- 180,000 a year, six to a machine.
- Supports a 5 kg countertop kitchen machine and keeps it from sliding on a wet, smooth worktop.
- Fits a round plastic leg, 18 mm outside, whose end face is 3 mm above the table.
- The leg's socket is 13 mm across at its mouth and narrows by 0.6° a side; it is more than 20 mm deep.
- When the user presses hard, the machine leans on two feet: (49 N weight + 44 N push)/2 = 47 N on each.
- It must stay in the leg when the machine is lifted or dragged, and go in by hand without glue.

Grip on a wet worktop and a glueless fit both point to rubber, compression moulded and parted at the pad's shoulder. The pad is 17 mm across, just inside the leg's outline, and fills the 3 mm under it. Its lower edge is rounded by 1 mm. That leaves a flat about 14 mm across, so 47 N presses with 0.3 MPa.

The plug is 13.5 mm across and 8 mm long, 0.25 mm a side larger than the socket's mouth. It is hollow, with a bore of about 7 mm, so the wall can give as it is pushed in. A 1 mm chamfer starts it in the hole.

The part in OpenSCAD (millimetres):

```openscad
// Foot.

$fn = 96;

FOOT_D = 17;
FOOT_H = 3;
SOCKET_D = 13;
SOCKET_L = 8;

FLARE = 0.5;    // the foot's radius grows by this from bottom to top
FILLET = 1;
CHAMFER = 1;
eps = 0.01;

module foot() {
    lean = atan(FLARE / FOOT_H);
    steps = 24;
    // centre of the fillet, tangent to the bottom and the leaning wall
    x = FOOT_D / 2 - FLARE + FILLET * tan(lean) - FILLET / cos(lean);

    rotate_extrude()
        polygon(concat(
            [[0, 0]],
            [for (i = [0 : steps])
                let (a = -90 + i * (90 - lean) / steps)
                [x + FILLET * cos(a), FILLET + FILLET * sin(a)]],
            [[FOOT_D / 2, FOOT_H], [0, FOOT_H]]
        ));
}

// a hollow plug, tight in the leg
module plug() {
    r = SOCKET_D / 2 + 0.25;

    translate([0, 0, FOOT_H])
        rotate_extrude()
            polygon([
                [0, -eps],
                [r, -eps],
                [r, SOCKET_L - CHAMFER],
                [r - CHAMFER, SOCKET_L],
                [0, SOCKET_L]
            ]);
}

module bore() {
    translate([0, 0, FOOT_H])
        rotate_extrude()
            polygon([
                [0, 0],
                [3.3, 0],
                [3.5, SOCKET_L],
                [3.5, SOCKET_L + eps],
                [0, SOCKET_L + eps]
            ]);
}

difference() {
    union() {
        foot();
        plug();
    }
    bore();
}
```
